Battery trays and a camera mount slide along two 10 mm anodised tubes under a drone until it balances, and are then locked. This piece ties one side of a carrier to one tube.

From the tube's axis:
- the carrier's flat plate lies 7 mm away
- it has two M3 holes, 10 mm outboard and 9 mm to each side along the tube
- battery straps pass 7.5 mm inboard and 15.5 mm outboard

Slackened, it must slide by hand. Tightened, it may not creep under vibration. In a hard landing up to 50 N acts on it, square to the tube. The battery trays hold it from above or below, so it must work either way up. One hex key and a spanner should do everything. 600 a year.

The same two bolts can hold the plate and lock the tube, if the piece is a slit collar. I mill it from 6061, because a plastic collar would relax and lose its grip.

The bore is reamed to 10.1 mm: free enough to slide, close enough to grip all round. Closing it onto the tube takes about 0.3 mm of circumference, and the slit offers 1 mm. Opposite the slit the wall is about 2 mm, thin enough to bend as the bolts draw up.

The clip is 28 mm long, which leaves 5 mm beyond each bolt centre and keeps the carrier square to the tube. It reaches 7 mm inboard and 15 mm outboard, just clear of the straps.

On the nuts' side the ear is cut back to 5 mm from the axis, so the bolts pass 11 mm of metal and the slit. A 5.5 mm radius joins that seat to the round back. The bore's edges are chamfered, to go onto the tube easily.

The part in CadQuery (millimetres):

```python
"""Rail clip. A slit collar of aluminium, which keeps its grip: the two bolts that hold a plate on it also draw it shut."""

import math

import cadquery as cq

m3_clear = 3.4
lead_in = 0.3
clip_l, clip_r, clip_ear, clip_low, clip_slit, clip_bolt = 28, 7, 15, 5, 1, (10, 9)
clip_bore, clip_blend = 10.1, 5.5  # reamed: a slack clip slides on its anodised rail

corner_x = math.sqrt(clip_r**2 - clip_low**2)

slit = cq.Workplane("XY").box(2 * clip_ear, 2 * clip_l, clip_slit, centered=(False, True, True))
bolts = (
    cq.Workplane("XY")
    .pushPoints([(clip_bolt[0], clip_bolt[1]), (clip_bolt[0], -clip_bolt[1])])
    .circle(m3_clear / 2)
    .extrude(1.5 * clip_r, both=True)
)

result = (
    cq.Workplane("XZ")
    .moveTo(-clip_r, 0)
    .threePointArc((0, -clip_r), (corner_x, -clip_low))
    .lineTo(clip_ear, -clip_low)
    .lineTo(clip_ear, clip_r)
    .lineTo(-clip_r, clip_r)
    .close()
    .extrude(clip_l / 2, both=True)
    .edges(cq.selectors.NearestToPointSelector((corner_x, 0, -clip_low)))
    .fillet(clip_blend)
    .cut(cq.Workplane("XZ").circle(clip_bore / 2).extrude(clip_l, both=True))
    .edges("%CIRCLE")
    .filter(lambda e: e.IsClosed())
    .chamfer(lead_in)
    .cut(slit)
    .cut(bolts)
)
```
